The core under the magnets of a six-pole servo rotor is built from 80 bonded sheets, 40 mm long in all.
- Shaft: steel, plain seat of 17.03 mm diameter. The core must pass 4 N m to it.
- Magnets: two rows of six, glued on. Each is an arc of 52°, inner radius 16 mm, 2.7 mm thick, 19.6 mm long.
- The rows stand 10° apart round the axis, and the magnets in each row must be evenly spaced.
- Speed up to 6000 rpm; the finished rotor is balanced to G2.5, so the core should add little imbalance.
- 120,000 sheets a year.

Magnet spacing and balance shape this sheet. It is stamped in a progressive die from 0.5 mm electrical steel M400-50A.

The outside is 32 mm, to match the magnets. Between 52° arcs on a 60° pitch there is 8°, or 2.2 mm. Six ribs, 1.8 mm wide and 1 mm high, fill it with about 0.2 mm a side, so each magnet finds its place during gluing. The same sheet serves both rows: half the stack is turned by 10°, and the ribs set that angle on the stacking mandrel.

There is no keyway, which would put the core out of balance. The bonded stack's bore is ground to 17 mm and pressed on the 17.03 mm seat. A sheet stamped with a 17 mm bore would leave nothing to grind: taking only 0.015 mm a side off the stack would use up the whole press. The sheet's bore is therefore 16.8 mm, which leaves 0.1 mm a side for grinding. Holding 4 N m takes only 4000 / (0.1 × π × 17 × 40 × 8.5) = 2.2 MPa of contact pressure, which a 0.03 mm press exceeds many times over.

The model, in CadQuery:

```python
"""Rotor lamination. It has no keyway, so that the core is in balance; the ribs clock it on the stacking mandrel, the rear half turned by the skew."""

import cadquery as cq

SHEET_T = 0.5
POLES = 6
CORE_OD, CORE_BORE, RIB_W, RIB_H, RIB_R = 32, 16.8, 1.8, 1, 0.3  # the bonded stack's bore is ground to 17

rib = (
    cq.Workplane("XY")
    .box(2 * RIB_H, RIB_W, SHEET_T, centered=(True, True, False))
    .edges("|Z")
    .fillet(RIB_R)
)
ribs = (  # ribs that space the magnets
    cq.Workplane("XY")
    .polarArray(CORE_OD / 2, 180 / POLES, 360, POLES)
    .eachpoint(lambda loc: rib.val().moved(loc))
)

sheet = (
    cq.Workplane("XY")
    .circle(CORE_OD / 2)
    .circle(CORE_BORE / 2)
    .extrude(SHEET_T)
    .union(ribs)
)

result = sheet
```
